The left foot of a walking robot needs a small carrier at its heel, which also keeps the foot's cross rod in place. From the ankle axis (back, up), the foot's flat outer side has an M4 thread at (12, 0), and the rod's end lies flush with it at (26, 0), with its own M4 thread 9.5 mm deep. The carrier must hold two upright M4 screws, 18 and 32 mm out from that side and 26 mm back, on which washers can be stacked to trim the foot's weight. Allow for a 50 N knock on the outer one; one carrier a year will do.

One milled aluminium block does both jobs. An 8 mm plate lies against the foot's side, with clearance holes at 12 and 26 mm. The rear screw goes into the rod's end and holds it, and the front one stops the bracket from turning.

From the plate a ledge 12 mm wide and 10 mm thick reaches out to 38 mm, which leaves 6 mm beyond the outer trim screw. Its top lies 5 mm below the fixing screws' line, so the rear screw's 7 mm head clears it by 1.5 mm.

The trim screws are tapped through the full 10 mm of the ledge, so they can be set in height and locked with a nut. A 50 N knock on the outer one bends the ledge's root with 50 × 24 = 1,200 N mm, or 6 MPa. The sizes follow from the threads and heads, not from strength.

The part in CadQuery (millimetres):

```python
"""Heel bracket."""

import cadquery as cq

CLEAR = {2: 2.4, 3: 3.4, 4: 4.5, 5: 5.5}
BAR_T = 8
HEEL_R = 26
PULLEY_SCREW = 12
HEEL_BRACKET, HEEL_LEDGE, HEEL_SCREW_X = (38, 12, 10), -5, (18, 32)


def block(x, y, z):
    return cq.Workplane("XY", origin=(x[0], y[0], z[0])).box(
        x[1] - x[0], y[1] - y[0], z[1] - z[0], centered=False
    )


reach, width, height = HEEL_BRACKET
bracket = block((0, BAR_T), (PULLEY_SCREW - 6, HEEL_R + width / 2), (HEEL_LEDGE - height, 6)).union(
    block((0, reach), (HEEL_R - width / 2, HEEL_R + width / 2), (HEEL_LEDGE - height, HEEL_LEDGE))
)
pulley_holes = (
    cq.Workplane("YZ")
    .pushPoints([(y, 0) for y in (PULLEY_SCREW, HEEL_R)])
    .circle(CLEAR[4] / 2)
    .extrude(BAR_T)
)
heel_holes = (
    cq.Workplane("XY", origin=(0, 0, HEEL_LEDGE))
    .pushPoints([(x, HEEL_R) for x in HEEL_SCREW_X])
    .circle(4 / 2)
    .extrude(-height)
)

result = bracket.cut(pulley_holes).cut(heel_holes)
```
